A laser obstacle scanner looks out of each end of a vehicle through a narrow slot, and must stand at the right height for it. Please design its stand.

The scanner weighs 130 g and has a 50 mm square base with two M3 threads, 8 mm deep, at (−12, −15) and (12, 15) from its centre, with x the way it looks and y to its left. Its base belongs 40 mm above the chassis base plate, level to the plate. The base plate has two M4 threads on the crosswise line through the scanner's centre, 46 mm to each side.

The scanner is screwed to the stand on the bench; the stand is then screwed down from above, with the scanner in place. There is free room all round. The air is dry, with vibration from a hard floor. We build 400 a year.

A hat-shaped strip gives a level seat and two feet in one piece: 2 mm DC01, laser-cut, bent four times and zinc plated. It is 44 mm wide.

The top face lies 40 mm above the feet's underside. The hat is 64 mm across, so its sides stand outside the 50 mm scanner. The feet reach out to 112 mm overall, which puts the M4 screws beyond both hat and scanner, where a key reaches them straight from above.

The scanner's screws go in from beneath the open hat. Through 2 mm of sheet, an M3 x 8 screw enters the thread by 6 mm and does not bottom in the 8 mm hole.

Two upright sides under the seat keep a 130 g device steady. The clearance holes, 3.4 and 4.5 mm, are cut in the flat.

CAD program (CadQuery, mm):

```python
"""Scanner bracket."""

import cadquery as cq

CLEAR = {3: 3.4, 4: 4.5, 5: 5.5, 6: 6.6, 8: 9}  # ISO 273 clearance holes
SCANNER_H = 40
SCANNER_SCREWS = [(-12, -15), (12, 15)]
SCANNER_BRACKET, SCANNER_FOOT_Y = (44, 64, 112, 2), 46

w, span, feet, t = SCANNER_BRACKET
y, h = span / 2 - t, SCANNER_H - t

# Folded strip with square corners
bracket = (
    cq.Workplane("YZ")
    .polyline(
        [
            (-feet / 2, 0),
            (-y, 0),
            (-y, h),
            (y, h),
            (y, 0),
            (feet / 2, 0),
            (feet / 2, t),
            (span / 2, t),
            (span / 2, SCANNER_H),
            (-span / 2, SCANNER_H),
            (-span / 2, t),
            (-feet / 2, t),
        ]
    )
    .close()
    .extrude(w / 2, both=True)
)

# Bends: inner radius t, outer radius 2 t
bracket = (
    bracket.edges("|X")
    .edges(cq.selectors.BoxSelector((-w, -span / 2 - 1, t / 2), (w, span / 2 + 1, h + t / 2)))
    .fillet(t)
)
bracket = (
    bracket.edges("|X and (<Z or >Z)")
    .edges(cq.selectors.BoxSelector((-w, -span / 2 - 1, -1), (w, span / 2 + 1, SCANNER_H + 1)))
    .fillet(2 * t)
)

# Screw holes in the feet and under the scanner
result = (
    bracket.copyWorkplane(cq.Workplane("XY", origin=(0, 0, SCANNER_H)))
    .pushPoints([(0, SCANNER_FOOT_Y), (0, -SCANNER_FOOT_Y)])
    .hole(CLEAR[4])
    .pushPoints(SCANNER_SCREWS)
    .hole(CLEAR[3])
)
```
